Each end of our mobile robot has a slot through which a laser scanner looks out. Your part is the floor of that slot and the base of the scanner module, which is drawn out lengthwise for service. x runs from the robot's middle toward that end, y from its centreline, z from the ground.

The slot's lower edge is z = 131, and the scanner's window ends at 133; nothing may stand up in between. The module's aluminium back wall stands on the part and holds the 0.55 kg scanner. Its rear face is at x = 161 out to y = ±48, and slants forward from there to x = 213 at y = ±200, so that the cables at the sides rise behind it. Supports with M3 threads end at z = 129, at x = 212 and 244, y = ±157. The end panel's inner face is x = 273, with M3 screws at z = 120, y = ±95 and ±198. Chassis walls end at x = 158; corner blocks start at y = ±215.

Cables in 20 mm grommets rise at x = 180, y = ±152, and must stay put when the module comes out. Quantity: 200 a year.

The back wall is aluminium and should be welded on, so this is 2 mm 5052, laser-cut and bent once. It is powder-coated after welding.

The flat part fills the 2 mm between the supports and the slot's edge. Its four screws are countersunk, which leaves the full 2 mm under the scanner's window. At x = 273 the sheet turns down to z = 112. This lip backs the end panel and holds four M3 clinch nuts, since 2 mm of aluminium is thin for threads that are often undone.

From each grommet hole a 14 mm slot runs to the back edge. Once a grommet is pulled out of its hole, the module slides forward and the cables leave through the slot, still connected. The sides stop 0.3 mm short of the corner blocks.

CAD program (build123d, mm):

```python
"""Scanner tray."""

from collections import namedtuple
from build123d import *

BASE = 275  # middle to the panels' faces
CORNER = 60  # side of a corner block
PANEL = BASE - CORNER
PANEL_T = 2
LINER = BASE - PANEL_T  # faces that the panels are screwed to
SEAM = 0.3  # also the play between cut or bent pieces
SLIT_LOW = 131
END_SCREW_Y = (-198, -95, 95, 198)
SILL_SCREW_Z = 120
CLINCH_HOLE = {3: 4.2, 4: 5.4, 6: 8.7}  # for clinch nuts and standoffs, by thread
TRAY_T, TRAY_BACK, TRAY_HEM_Z = 2, 159, 112  # scanner tray
TRAY_POSTS, TRAY_GROMMET, TRAY_SLOT = ((212, 157), (244, 157)), (180, 152), 14
EDGE = 0.5  # lead-in on turned edges
DOWN = (Align.CENTER, Align.CENTER, Align.MAX)
CUT = Mode.SUBTRACT
X, Y, Z = Vector(1, 0, 0), Vector(0, 1, 0), Vector(0, 0, 1)
BOTH = (-1, 1)
PITCH = {3: 0.5, 4: 0.7, 5: 0.8, 6: 1, 8: 1.25, 10: 1.5}
CORE = {3: 2.5, 4: 3.3, 5: 4.2, 6: 5, 8: 6.8, 10: 8.5}
CLEAR = {3: 3.4, 4: 4.5, 5: 5.5, 6: 6.6, 8: 9, 10: 11}
SINK = {3: 6.5, 4: 8.6, 5: 10.2, 8: 18}  # DIN 965 heads with their rims; M8: ISO 10642
Holes = namedtuple("Holes", "places d depth kind", defaults=["plain"])  # kind: plain, sunk, reamed, tapped, blind (tapped), eased (tapped, with a wide mouth), socket (blind), seat (blind, reamed)


def aim(at, z, x=None):
    """A place whose z points along z."""
    return Location(Plane(at, x_dir=x, z_dir=z))


def pilot_depth(holes):
    """A blind thread is drilled three pitches deeper than it is tapped."""
    return holes.depth + 3 * PITCH[holes.d]


def drill(*patterns):
    for holes in patterns:
        with Locations(*holes.places):
            Cylinder((CLEAR[holes.d] if holes.kind == "sunk" else holes.d) / 2, holes.depth, align=DOWN, mode=CUT)
            if holes.kind == "sunk":
                Cone(CLEAR[holes.d] / 2, SINK[holes.d] / 2, (SINK[holes.d] - CLEAR[holes.d]) / 2, align=DOWN, mode=CUT)
            if holes.kind == "eased":
                Cone(holes.d / 2, holes.d / 2 + EDGE, EDGE, align=DOWN, mode=CUT)
            if holes.kind == "blind":
                Cylinder(CORE[holes.d] / 2, pilot_depth(holes), align=DOWN, mode=CUT)
                with Locations((0, 0, -pilot_depth(holes))):
                    Cone(0, CORE[holes.d] / 2, 0.3 * CORE[holes.d], align=DOWN, mode=CUT)
            if holes.kind in ("socket", "seat"):
                with Locations((0, 0, -holes.depth)):
                    Cone(0, holes.d / 2, 0.3 * holes.d, align=DOWN, mode=CUT)


def block(xs, ys, zs, mode=Mode.ADD):
    with Locations((min(xs), min(ys), min(zs))):
        Box(*(abs(b - a) for a, b in (xs, ys, zs)), align=Align.MIN, mode=mode)


def along_y(sketch, y0, y1, mode=Mode.ADD):
    extrude(Plane.XZ.offset(-y0) * sketch, amount=y1 - y0, dir=Y, mode=mode)


def bent(points, thick, radius=None):
    """Section of bent sheet along its middle line; the inside radius is one thickness unless given."""
    with BuildSketch() as section:
        with BuildLine():
            FilletPolyline(*points, radius=(radius or thick) + thick / 2)
        trace(line_width=thick)
    return section.sketch.clean()


TRAY_POST_HOLES = Holes([aim((x, s * y, SLIT_LOW), Z) for s in BOTH for x, y in TRAY_POSTS], 3, TRAY_T, "sunk")
TRAY_GROMMETS = [aim((TRAY_GROMMET[0], s * TRAY_GROMMET[1], SLIT_LOW), Z) for s in BOTH]
SILL_HOLES = Holes([aim((LINER, y, SILL_SCREW_Z), X) for y in END_SCREW_Y], CLINCH_HOLE[3], TRAY_T)
TRAY_HOLES = [SILL_HOLES, TRAY_POST_HOLES]

z, x = SLIT_LOW - TRAY_T / 2, LINER - TRAY_T / 2
with BuildPart() as tray:
    along_y(bent([(TRAY_BACK, z), (x, z), (x, TRAY_HEM_Z)], TRAY_T), SEAM - PANEL, PANEL - SEAM)
    for s in BOTH:  # grommets and cables stay behind when the module is drawn out
        block((TRAY_BACK, TRAY_GROMMET[0]), [s * TRAY_GROMMET[1] + way * TRAY_SLOT / 2 for way in BOTH], (SLIT_LOW - TRAY_T, SLIT_LOW), CUT)
    drill(Holes(TRAY_GROMMETS, 20, TRAY_T), *TRAY_HOLES)

result = tray.part
```
